- Closes one end of a twin-cylinder pneumatic actuator and brings in its air.
- Datum: middle of the housing's lower edge on the end face, x across, y up. The face is 155 x 84 mm.
- Cylinders: 50 mm bores at (±38, 45), 8 bar.
- Air passages that must open into the bore beside them: 6.5 mm at (±46, 15) and 5 mm at (−46, 75).
- Supply: G1/4 fitting at (−49.5, 53.5).
- Housing threads: M6 on a 50 mm square round each bore. Two 6 mm dowels at (0, 15) and (0, 75) stand out 6 mm.
- Shock absorber buttons, 8.5 mm across, strike at (±42, 42.5) with up to 4.7 kN, up to 800 times an hour. The pistons come within 1.2 mm of the face.
- Oil mist. 300 a year.

Air at 8 bar pushes on a sealed circle of 56 mm with about 2 kN, and a braking piston adds up to 4.7 kN at its absorber. A 15 mm plate of 6061 with four M6 screws round each bore carries this. It is milled and anodised.

The pistons come too close for anything to stand proud of the inner face, so everything is cut into it. One O-ring groove runs round each bore and bulges out above and below to take in the passage mouths, which saves a separate seal for each. Slots 5 wide and 3 deep lead the air from the mouths into the bore.

The absorbers' hardened buttons would in time wear a hollow into the aluminium, so reamed holes of 10 mm take hardened pads. They are 6 deep and leave 9 mm of metal behind. The port's thread goes right through the plate and opens inside the bore's circle. One dowel has a round hole and the other a slot, which takes up the error of their spacing.

The part in CadQuery (millimetres):

```python
"""Right cover."""

import math
import cadquery as cq

G1_4 = (13.157, 1.337, 11.8)
M6_CLEAR = 6.6
M6_CBORE = 11
DOWEL_D = 6
DOWEL_PLAY = 0.02
DOWEL_SLOT = 1  # a part's second locator is a slot, so much longer than wide toward the first, which takes up the error of their pitch
LEAD = 0.5  # lead-in chamfer of seats, pilots and dowel holes
WIDTH = 155
HEIGHT = 84
EDGE = 4
BORE_Y = 38
BORE_Z = 45
PASSAGE_RISE = 30
PASSAGE_Y = 46
COVER_T, COVER_SLOPE, COVER_SLOPE_ANGLE, COVER_EDGE = 15, 5, 30, 1
COVER_SQUARE, COVER_CBORE_DEPTH = 50, 5  # four screws round each bore
COVER_DOWEL_HOLE = 8
GROOVE_R, GROOVE_NOSE_R, GROOVE_W, GROOVE_DEPTH = 28, 5.5, 3, 1.5  # round a bore and its passages
LINK_W, LINK_DEPTH, LINK_L = 5, 3, 12  # slot from the passage into the bore
RIGHT_PORT_Y = -49.5
DRIVE_PORT_Z = 53.5
PAD_D = 10
PAD_T = 6
WELL_OFFSET, WELL_DROP = 4, 2.5  # the absorbers sit in the pistons this far outward of a bore's middle, and this far below it, which keeps the pads off the port
PAD_Y, PAD_Z = BORE_Y + WELL_OFFSET, BORE_Z - WELL_DROP
COVER_SCREWS = [(y + dy, BORE_Z + dz) for y in (-BORE_Y, BORE_Y) for dy in (-COVER_SQUARE / 2, COVER_SQUARE / 2) for dz in (-COVER_SQUARE / 2, COVER_SQUARE / 2)]
COVER_DOWELS = [(0, BORE_Z - PASSAGE_RISE), (0, BORE_Z + PASSAGE_RISE)]
NOSE_ANGLE, LINK_END = math.atan2(PASSAGE_RISE, PASSAGE_Y - BORE_Y), math.hypot(PASSAGE_Y - BORE_Y, PASSAGE_RISE)
LOW_MOUTHS, GAUGE_MOUTH = [(s * PASSAGE_Y, BORE_Z - PASSAGE_RISE) for s in (-1, 1)], (-PASSAGE_Y, BORE_Z + PASSAGE_RISE)
SLOPE_W = COVER_SLOPE / math.tan(math.radians(COVER_SLOPE_ANGLE))


def reamed(points, d, depth):
    """Flat-bottomed holes up from the underside, with a lead-in chamfer."""
    holes = cq.Workplane("XY").pushPoints(points).circle(d / 2).extrude(depth)
    leads = cq.Workplane("XY").pushPoints(points).circle(d / 2 + LEAD).extrude(LEAD, taper=45)
    return holes.union(leads)


def slotted(point, d, depth):
    """A dowel's slot along y, up from the underside."""
    slot = cq.Workplane("XY").center(*point).slot2D(DOWEL_SLOT + d, d, 90).extrude(depth)
    mouth_d = d + 2 * LEAD
    lead = cq.Workplane("XY").center(*point).slot2D(DOWEL_SLOT + mouth_d, mouth_d, 90).extrude(LEAD, taper=45)
    return slot.union(lead)


def chamber_line(grow=0.0):
    """The line of a cover's O-ring about a bore at the origin, with a nose above and below on the +x side for the passages' mouths."""
    spread = math.acos((GROOVE_R - GROOVE_NOSE_R) / LINK_END)
    near, far = NOSE_ANGLE - spread, NOSE_ANGLE + spread

    def bore(angle):
        r = GROOVE_R + grow
        return (r * math.cos(angle), r * math.sin(angle))

    def nose(angle):
        r = GROOVE_NOSE_R + grow
        return (PASSAGE_Y - BORE_Y + r * math.cos(angle), math.copysign(PASSAGE_RISE, angle) + r * math.sin(angle))

    return (
        cq.Workplane("XY")
        .moveTo(*bore(-near))
        .threePointArc(bore(0), bore(near))
        .lineTo(*nose(near))
        .threePointArc(nose(NOSE_ANGLE), nose(far))
        .lineTo(*bore(far))
        .threePointArc(bore(math.pi), bore(-far))
        .lineTo(*nose(-far))
        .threePointArc(nose(-NOSE_ANGLE), nose(-near))
        .close()
    )


def link(x, y):
    """The slot from a passage's mouth into its bore."""
    angle = math.atan2(BORE_Z - y, math.copysign(BORE_Y, x) - x)
    middle = (x + LINK_L / 2 * math.cos(angle), y + LINK_L / 2 * math.sin(angle))
    return cq.Workplane("XY").center(*middle).slot2D(LINK_L + LINK_W, LINK_W, math.degrees(angle)).extrude(LINK_DEPTH)


port_x = RIGHT_PORT_Y
mouths = LOW_MOUTHS + [GAUGE_MOUTH]

outline = cq.Workplane("XY").box(WIDTH, HEIGHT, COVER_T, centered=(True, False, False)).edges("|Z").chamfer(EDGE)
slopes = (
    cq.Workplane("YZ")
    .polyline([(0, 0), (HEIGHT, 0), (HEIGHT, COVER_T - COVER_SLOPE), (HEIGHT - SLOPE_W, COVER_T), (SLOPE_W, COVER_T), (0, COVER_T - COVER_SLOPE)])
    .close()
    .extrude(WIDTH, both=True)
)
plan = cq.Workplane("XY").box(WIDTH, HEIGHT, COVER_T, centered=(True, False, False)).edges("|Y and >Z").chamfer(COVER_EDGE)
cover = outline.intersect(slopes).intersect(plan)

cover = (
    cover.faces(">Z")
    .workplane(origin=(0, 0, COVER_T))
    .pushPoints(COVER_SCREWS)
    .cboreHole(M6_CLEAR, M6_CBORE, COVER_CBORE_DEPTH)
)
cover = cover.cut(cq.Workplane("XY").center(port_x, DRIVE_PORT_Z).circle(G1_4[0] / 2).extrude(COVER_T))  # ISO 228 G1/4

groove = chamber_line(GROOVE_W / 2).extrude(GROOVE_DEPTH).cut(chamber_line(-GROOVE_W / 2).extrude(GROOVE_DEPTH))
cover = cover.cut(groove.rotate((0, 0, 0), (0, 0, 1), 180).translate((-BORE_Y, BORE_Z, 0)))
cover = cover.cut(groove.translate((BORE_Y, BORE_Z, 0)))
for mouth in mouths:
    cover = cover.cut(link(*mouth))

cover = cover.cut(reamed(COVER_DOWELS[:1], DOWEL_D + DOWEL_PLAY, COVER_DOWEL_HOLE))
cover = cover.cut(slotted(COVER_DOWELS[1], DOWEL_D + DOWEL_PLAY, COVER_DOWEL_HOLE))
cover = cover.cut(reamed([(-PAD_Y, PAD_Z), (PAD_Y, PAD_Z)], PAD_D, PAD_T))

result = cover
```
